A toothed belt in a positioning drive turns round a free-running idler. This pin carries the idler and stands in a small bar that slides behind a web to tension the belt. Heights count from the bar's face against the web.

- Bar: 8 mm thick, below the datum, with a reamed 8 mm hole.
- Web: from 0 to 8 mm, with a slot 10.2 mm wide in which the pin slides.
- Idler: two 686 bearings (6 × 13 × 5 mm) at 8.5 to 13.5 and 21.5 to 26.5 mm, with a loose spacer between them. Only their inner rings, about 8.2 mm across, may be touched.
- Belt's middle: 17.5 mm.
- Load: 85 N across the pin; 410 N if the carriage jams.
- A carriage passes at 31 mm.
- The idler must come off without removing the pin.
- 1,200 a year.

The jam load sets the strength. It acts 9 mm above the point where the pin narrows to the bearings' 6 mm bore: 410 × 9 = 3,690 N·mm, or 174 MPa. C45 carries that with room to spare, and every surface is round, so the pin is turned from bar.

The foot is 8.04 mm for a press fit in the reamed hole, with a tapered start. Above it a 10 mm collar fills the height of the web. It seats on the bar and runs in the 10.2 mm slot with 0.1 mm a side, which guides the bar as it slides.

A step of 7.4 mm diameter, 0.5 mm high, lifts the lower bearing off the collar and touches only its inner ring.

At 26.7 mm a groove of 5 mm diameter takes a DIN 6799 clip, leaving 0.2 mm of play over the upper bearing. It comes off sideways to free the idler; whether it rubs on the outer ring is to be tested. The pin ends at 28.7 mm, below the carriage.

The part in build123d (millimetres):

```python
"""Idler pin. Its z = 0 lies 7 mm above the bar's face against the web."""

import math
from build123d import *

PRESSED = 8.04  # a turned spigot for a reamed hole of 8
WEB = 7
IDLER_FOOT = 1.5
BEARING = (6, 13, 5)
SPIGOT, PIN_COLLAR, COLLAR_TOP, PIN_SHOULDER, PIN_TOP, CLIP_Z, CLIP_GROOVE = 8, 10, 1, 7.4, 21.7, 19.7, (5, 0.75)
TENSIONER_T = 8
IDLER_PIN = [(SPIGOT / 2 - 0.3, 0.3 - WEB - TENSIONER_T), (PRESSED / 2, 1.1 - WEB - TENSIONER_T), (PRESSED / 2, -WEB), (PIN_COLLAR / 2, -WEB), (PIN_COLLAR / 2, COLLAR_TOP),
             (PIN_SHOULDER / 2, COLLAR_TOP), (PIN_SHOULDER / 2, IDLER_FOOT), (BEARING[0] / 2, IDLER_FOOT), (BEARING[0] / 2, PIN_TOP - 0.3), (BEARING[0] / 2 - 0.3, PIN_TOP)]
CUT = Mode.SUBTRACT


def outline(points):
    """A sketch through (x, y) or (x, y, corner radius)."""
    if sum(a[0] * b[1] - a[1] * b[0] for a, b in zip(points, [*points[1:], points[0]])) < 0:
        points = points[::-1]
    with BuildSketch() as s:
        Polygon(*[p[:2] for p in points], align=None)
        for r in sorted({p[2] for p in points if len(p) > 2}):
            fillet([v for v in s.vertices() if any(p[2:] == (r,) and math.dist(p[:2], (v.X, v.Y)) < 1e-6 for p in points)], r)
    return s.sketch


def slab(x0, x1, y0, y1, r=0):
    return outline([(x, y, *([r] if r else [])) for x, y in ((x0, y0), (x1, y0), (x1, y1), (x0, y1))])


def turned(profile, mode=Mode.ADD, at=(Location(),)):
    """Revolves (radius, height) points about z, closed along the axis."""
    points = [(0, profile[0][1]), *(p for p in profile if p[0]), (0, profile[-1][1])]
    with Locations(*at):
        add(Solid.revolve(Face(Wire.make_polygon([(r, 0, z) for r, z in points])), 360, Axis.Z), mode=mode)


def groove(d, z0, z1, outside=40):
    """A turned groove down to diameter d."""
    revolve(Plane.XZ * slab(d / 2, outside / 2, z0, z1), Axis.Z, mode=CUT)


with BuildPart() as p:
    turned(IDLER_PIN)
    groove(CLIP_GROOVE[0], CLIP_Z, CLIP_Z + CLIP_GROOVE[1])  # DIN 6799

result = p.part
```
